This half of a toy mecanum wheel's hub takes the drive and one end of eight rollers. Datum: wheel's middle plane and axis, z toward the car, mm.

Roller axes cross z 0 at radius 25.4, every 45°, and lean 45°, clockwise toward the car, seen from there. Their 3.9 stubs lie 11.9 to 15.5 from the roller's middle; barrels 14.2 across. Rolling radius 32.5.

The drive is a hexagon from z 1.2 to 21, 6.4 across flats at z 21, tapering 0.6° a side, with a 0.5 gate scar near z 20.5 and a 2.3 screw on the axis. A fixed bearing ends at z 21.4.

The outer half has a 5.6 hole on the axis, a 2.2 hole at (−8.6,0), three pilots for 2.3 screws (0°, 120°, 240°) and a 0.5 gate scar (−60°), the last four at radius 8.6.

Peak torque 0.1 N m; knock 50 N. 200,000 yearly, no slides.

I start from the hexagon, since it carries both torque and knock. A boss 9.6 mm across flats stands to z 21, 0.4 mm short of the fixed bearing, and holds the drive over about 18 mm. The socket is 0.2 mm wider than the drive and has the same taper, so it slides on easily and centres to 0.1 mm. Its mouth opens to 7.6 mm for the first 1.2 mm, clear of the gate scar.

The part is injection moulded in polycarbonate, for the knocks. The stub pockets open along the axis, so no slide is needed and the half closes straight over the rollers. A saw-tooth rim gives each roller its gap, and gussets tie the rim to the drum.

On the joint face a 5.4 mm spigot centres the outer half and a 2 mm dowel sets its angle, which lines up the two pockets of each roller. A dimple 0.6 mm deep clears the other half's scar.

The part in build123d (millimetres):

```python
"""Inner hub left."""

import functools
import math
from build123d import *

DRAFT = 1.0
RIB_DRAFT = 0.6
CORNER_R, ROOT_R = 0.6, 0.3  # in the corners between walls, and at the roots of ribs and bosses
CLEAR_D = 2.6
ROLLERS, ROLLER_ANGLE, ROLLER_CIRCLE_R = 8, 45, 25.4
CORE_L = 31.0
GATE_SINK = 0.6  # a gate's scar stands 0.5 proud at most, and lies this far under a face that seats or runs
HUB_H, HUB_WALL = 14.0, 1.2
LOBE_R, LOBE_FROM, LOBE_TO = 3.45, 12.3, 4.6  # the socket round a stub, where it starts along the roller, and how near its wall comes to the wheel's middle
POCKET_R, POCKET_END, STUB_END_Y = 2.1, CORE_L / 2 + 0.2, 10.5
FLANK_GAP = 7.9  # from a roller's axis to the flank beside it
HUB_RIM, RIM_BEVEL = [(27.4, 2.0), (28.9, 6.0), (28.9, 11.4), (28.1, 13.1), (26.6, 14.3), (22.7, 16.2)], [(27.6, HUB_H), (36.0, HUB_H - 6.4)]
DRUM_R = 14.0
KEEL_R, FOLD_R = 1.0, 0.9  # under a pleat: its ridge, and the folds beside it
HUB_RIB_T, HUB_RIB_ANGLE, HUB_RIB = 1.0, 39, [(13.4, 5.0), (14.6, 5.0), (22.0, 8.2), (22.0, 13.2), (13.4, 13.2)]  # a gusset from the drum to the crease of each pleat
HUB_SCREWS = 3
HUB_SCREW_R = 8.6
HUB_GATE_ANGLE = 60
HEX_AF, HEX_TO = 9.6, 21.0
SOCKET_MOUTH = 1.2  # the length over which the hexagon socket is wider, round the drive's gate scar
SPIGOT_D, DOWEL_D, SPIGOT_H, DRIVE_AF, HUB_PLAY = 5.4, 2.0, 1.2, 6.4, 0.2
SUB, KEEP = Mode.SUBTRACT, Mode.INTERSECT


def point(axis, u, v, w):
    """A point of a sketch across that axis: (y, z) across x, (x, z) across y, (x, y) across z."""
    return {"x": (w, u, v), "y": (u, w, v), "z": (u, v, w)}[axis]


def ring(axis, points, at):
    return [point(axis, u, v, at) for u, v in points]


def rect(u0, u1, v0, v1):
    return [(u0, v0), (u1, v0), (u1, v1), (u0, v1)]


def turned(u, v, degrees):
    a = math.radians(degrees)
    return u * math.cos(a) - v * math.sin(a), u * math.sin(a) + v * math.cos(a)


def lean(height, draft=DRAFT):
    return abs(height) * math.tan(math.radians(draft))


def inset(points, by):
    """The polygon with each side moved inward."""
    corners = [Vector(*p) for p in points]
    way = math.copysign(1, sum(a.cross(b).Z for a, b in zip(corners, corners[1:] + corners[:1])))
    normals = [Vector(0, 0, way).cross(b - a).normalized() for a, b in zip(corners, corners[1:] + corners[:1])]
    moved = [p + (m + n) * (by / (1 + m.dot(n))) for p, m, n in zip(corners, normals[-1:] + normals, normals)]
    return [(p.X, p.Y) for p in moved]


def outline(axis, points, at=0):
    return Face(Wire.make_polygon(ring(axis, points, at)))


def faceted(*rings):
    """A loft of flat facets through polygons."""
    panes = [rings[0], rings[-1]]
    for low, high in zip(rings, rings[1:]):
        for k in range(len(low)):
            a, b, c, d = (Vector(p) for p in (low[k - 1], low[k], high[k], high[k - 1]))
            flat = abs((b - a).cross(c - a).normalized().dot(d - a)) < 1e-8
            panes += [(a, b, c, d)] if flat else [(a, b, c), (a, c, d)]
    return Solid(Shell([Face(Wire.make_polygon(p)) for p in panes])).fix()


def pad(axis, points, start, end, draft=0.0):
    """The polygon extruded from start to end, narrowing by the draft."""
    return faceted(ring(axis, points, start), ring(axis, inset(points, lean(end - start) and math.copysign(lean(end - start, abs(draft)), draft)), end))


def boss(axis, at, d, start, end, draft=0.0):
    """A round of diameter d at start, narrowing by the draft toward end."""
    plane, length = Plane(point(axis, *at, start), z_dir=point(axis, 0, 0, end - start)), abs(end - start)
    return Solid.make_cone(d / 2, d / 2 - lean(length, draft), length, plane) if draft else Solid.make_cylinder(d / 2, length, plane)


def turning(points):
    """Half section (r, z) of a round piece."""
    return outline("y", points)


def round_ended(axis, a, b, d, at):
    """A slot from centre a to centre b."""
    a, b = Vector(point(axis, *a, at)), Vector(point(axis, *b, at))
    along = (b - a).normalized() * (d / 2)
    across = Vector(point(axis, 0, 0, 1)).cross(along)
    return Face(Wire([Edge.make_line(a - across, b - across), Edge.make_three_point_arc(b - across, b + along, b + across),
                      Edge.make_line(b + across, a + across), Edge.make_three_point_arc(a + across, a - along, a - across)]))


def inside_corners(part, where=lambda middle: True):
    """The edges at which the part's faces meet in a hollow crease, chosen by where their middles lie."""
    normals, corners = {}, []
    for face in part.faces():
        for edge in face.edges():
            if where(middle := edge @ 0.5):
                normal = face.normal_at(middle)
                if edge in normals and normal.cross(normals[edge]).dot(edge % 0.5) < -0.2:
                    corners.append(edge)
                normals[edge] = normal
    return corners


def roller_plane(k, hand=1):
    """z along roller k of a wheel, x outward, from the roller's middle."""
    return Rot(Z=k * 360 / ROLLERS) * Pos(ROLLER_CIRCLE_R, 0, 0) * Rot(X=-hand * ROLLER_ANGLE)


def hub_blank(low, high):
    return pad("z", [turned(36, 0, 10 + k * 360 / ROLLERS) for k in range(ROLLERS)], low, high)


def pleat(wall):
    """The V in the rim, between the end of one roller and the side of the next."""
    beyond_end = roller_plane(0) * pad("z", rect(-30, 30, -30, 30), POCKET_END + wall, 50)
    beside_next = roller_plane(1) * pad("y", rect(-30, 30, -30, 30), -FLANK_GAP - wall, -50)
    wedge = beyond_end & beside_next & hub_blank(0, HUB_H + wall)
    return wedge.fillet(CORNER_R if wall else KEEL_R, wedge.edges().filter_by(lambda e: abs((e % 0).Z) > 0.05).sort_by(SortBy.LENGTH)[-1:])


def rim_bevel():
    return Solid.revolve(turning([*RIM_BEVEL, (RIM_BEVEL[1][0], HUB_H)]), 360, Axis.Z)


def lobe():
    """The socket for one stub. Its wall runs on along the axle, so that the stub can't be pushed out sideways."""
    plan = lambda z: round_ended("z", (ROLLER_CIRCLE_R, 0), (ROLLER_CIRCLE_R, STUB_END_Y), 2 * (LOBE_R - lean(HUB_H - z, RIB_DRAFT)), z)
    wall = Solid.make_loft([plan(z).outer_wire() for z in (HUB_H, LOBE_TO)], ruled=True)
    return wall & roller_plane(0) * pad("z", rect(-30, 30, -30, 30), LOBE_FROM, POCKET_END + HUB_WALL / 2)


def pocket():
    """The stub's seat: it opens along the axle, so that the hub leaves its mould and closes over the rollers in a straight line."""
    def section(depth):
        flare = lean(depth)
        return round_ended("z", (0, flare), (0, 0.1 + lean(depth, ROLLER_ANGLE) + flare), 2 * (POCKET_R + flare), POCKET_END - depth).outer_wire()

    seat = Solid.make_loft([section(0), section(POCKET_END - LOBE_FROM + 1)], ruled=True)
    return roller_plane(0) * seat.fillet(ROOT_R, seat.edges().group_by(Axis.Z)[-1])


def hub_rib():
    return Rot(Z=HUB_RIB_ANGLE) * (pad("y", HUB_RIB, -1, 1) & pad("z", rect(0, 30, -HUB_RIB_T / 2, HUB_RIB_T / 2), 0, HUB_H, -RIB_DRAFT))


def dish():
    """The hollow in a hub half's face."""
    hollow = boss("z", (0, 0), 2 * (DRUM_R - HUB_WALL + lean(HUB_H + 1, 2)), HUB_H + 1, HUB_WALL, 2)
    return hollow.fillet(CORNER_R, hollow.edges().sort_by(Axis.Z)[:1])


def in_dish(at):
    return math.hypot(at.X, at.Y) < DRUM_R


def hub_screws():
    return [turned(HUB_SCREW_R, 0, k * 360 / HUB_SCREWS) for k in range(HUB_SCREWS)]


@functools.cache
def hub_flange():
    rim = [turned(*p, k * 360 / ROLLERS) for k in range(ROLLERS) for p in HUB_RIM]
    round_the_hub = lambda feature: [Rot(Z=k * 360 / ROLLERS) * feature for k in range(ROLLERS)]
    with BuildPart() as flange:
        add(hub_blank(HUB_H - HUB_WALL, HUB_H))
        add(round_the_hub(pleat(0)))
        add(boss("z", (0, 0), 2 * (DRUM_R + lean(HUB_H, 2)), HUB_H, 0, 2))
        fillet(inside_corners(flange.part, lambda at: math.hypot(at.X, at.Y) > DRUM_R + 2), FOLD_R)
        add(round_the_hub(lobe()))
        fillet(inside_corners(flange.part), CORNER_R)
        add(round_the_hub(hub_rib()))
        fillet(inside_corners(flange.part), ROOT_R)
        add(pad("z", rim, HUB_H, -1, DRAFT), mode=KEEP)
        add(round_the_hub(pleat(HUB_WALL)), mode=SUB)
        add(rim_bevel(), mode=SUB)
        add(round_the_hub(pocket()), mode=SUB)
        add(dish(), mode=SUB)
    return flange.part


def handed(shape, hand):
    return shape if hand > 0 else shape.mirror(Plane.XZ)


def hexagon(across_flats):
    return [turned(across_flats / 2 / math.cos(math.radians(30)), 0, 30 + 60 * k) for k in range(6)]


@functools.cache
def inner_hub(hand):
    with BuildPart() as hub:
        add(handed(hub_flange(), hand))
        add(pad("z", hexagon(HEX_AF), HEX_TO, 1, -RIB_DRAFT))
        fillet(inside_corners(hub.part, in_dish), CORNER_R)
        add(pad("z", hexagon(DRIVE_AF + HUB_PLAY), HEX_TO, HUB_WALL, RIB_DRAFT), mode=SUB)
        fillet(inside_corners(hub.part, lambda at: in_dish(at) and at.Z > HUB_WALL + 1), ROOT_R)
        mouth, step = hexagon(DRIVE_AF + 2 * GATE_SINK), HEX_TO - SOCKET_MOUTH
        add(faceted(ring("z", mouth, HEX_TO), ring("z", inset(mouth, lean(SOCKET_MOUTH)), step), ring("z", inset(mouth, 1), step - 1)), mode=SUB)
        add([boss("z", at, d, 0, 0.4 - SPIGOT_H) + boss("z", at, d, 0.4 - SPIGOT_H, -SPIGOT_H, 30) for at, d in (((0, 0), SPIGOT_D), ((-HUB_SCREW_R, 0), DOWEL_D))])
        add([boss("z", at, CLEAR_D, -SPIGOT_H, HUB_WALL) for at in ((0, 0), *hub_screws())], mode=SUB)
        # a dimple, raised on the other side, gives room to the outer half's gate scar
        scar = turned(HUB_SCREW_R, 0, -HUB_GATE_ANGLE)
        add(boss("z", scar, 5.4, HUB_WALL, HUB_WALL + GATE_SINK, 60))
        add(boss("z", scar, 4.4, 0, GATE_SINK, 45), mode=SUB)
    return hub.part


result = inner_hub(-1)
```
